- Hangs one corner of a flat lamp inside a lid; four per unit, 800 a year.
- Datum: the inner face of the lid's side wall, and the lamp rail's upper face.
- Wall: an M4 screw comes in from outside, 9.6 below the rail's upper face.
- Rail: 20 wide, under this part. An M4 screw comes up through it, 40.8 from the wall.
- The lamp's back plate begins 47.8 from the wall, at the same level, and must stay clear.
- Both screws are driven from outside or below; nobody can hold a nut.
- Load: a 1.5 kg lamp, so 4 N here and 12 N when the lid is slammed.
- Up to 60 °C, ultraviolet.

Two faces at a right angle, each with one screw, make this a bent angle. I cut it by laser from 1.2 mm aluminium, bend it once and anodise it.

Neither screw can have a loose nut, so both holes are 5.4 mm for M4 clinch nuts pressed in beforehand.

The bracket is 20 mm wide, like the rail. Its upper leg is 47.3 mm long, 6.5 mm past the screw, and stops 0.5 mm short of the lamp's back. The wall leg reaches 18.4 mm below the rail's face, 8.8 mm past its screw.

The weakest section is at the wall hole, where 14.6 mm of width is left. A slam bends it with 12 N x 40.8 mm, which gives 140 MPa. The alloy yields at about 190, so 1.2 mm is enough.

The part in FreeCAD (millimetres):

```python
"""Lamp bracket."""

import FreeCAD as App
import Part
from FreeCAD import Vector

W = 620
T = 1.2  # thickness of this aluminium sheet and of the lid's steel wall; the bend's inside radius is T too
CLINCH = {3: (4.2, 6.3, 1.5), 4: (5.4, 7.9, 2), 5: (6.4, 8.7, 2), 6: (8.7, 11, 4)}  # hole, body, height
PCB_T = 1.6
RAIL_W = 20
RAIL_T = 6
RAIL_HOLE = 268
LAMP_Z, BRACKET_SCREW = 70, 68  # above the lid's rim

ALONG_X = Vector(1, 0, 0)
ALONG_Z = Vector(0, 0, 1)


def pierce(shape, places, d):
    for place, direction in places:
        shape = shape.cut(Part.makeCylinder(d / 2, 4 * T, place - direction * (2 * T), direction))
    return shape


def round_bend(shape, x, z, radius):
    middle = Vector(x, 0, z)
    edges = [e for e in shape.Edges if (e.CenterOfMass - middle).Length < 1e-4]
    return shape.makeFillet(radius, edges)


reach, drop = W / 2 - T - RAIL_HOLE, LAMP_Z + PCB_T + RAIL_T - BRACKET_SCREW
end, bottom = -(reach + 6.5), T - (drop + 10)
profile = [(end, T), (0, T), (0, bottom), (-T, bottom), (-T, 0), (end, 0), (end, T)]
wire = Part.makePolygon([Vector(x, -RAIL_W / 2, z) for x, z in profile])
bracket = Part.Face(wire).extrude(Vector(0, RAIL_W, 0))
bracket = round_bend(bracket, 0, T, 2 * T)
bracket = round_bend(bracket, -T, 0, T)
bracket = pierce(bracket, [(Vector(-reach, 0, 0), ALONG_Z), (Vector(0, 0, -drop), ALONG_X)], CLINCH[4][0])

result = bracket
Part.show(result)
```
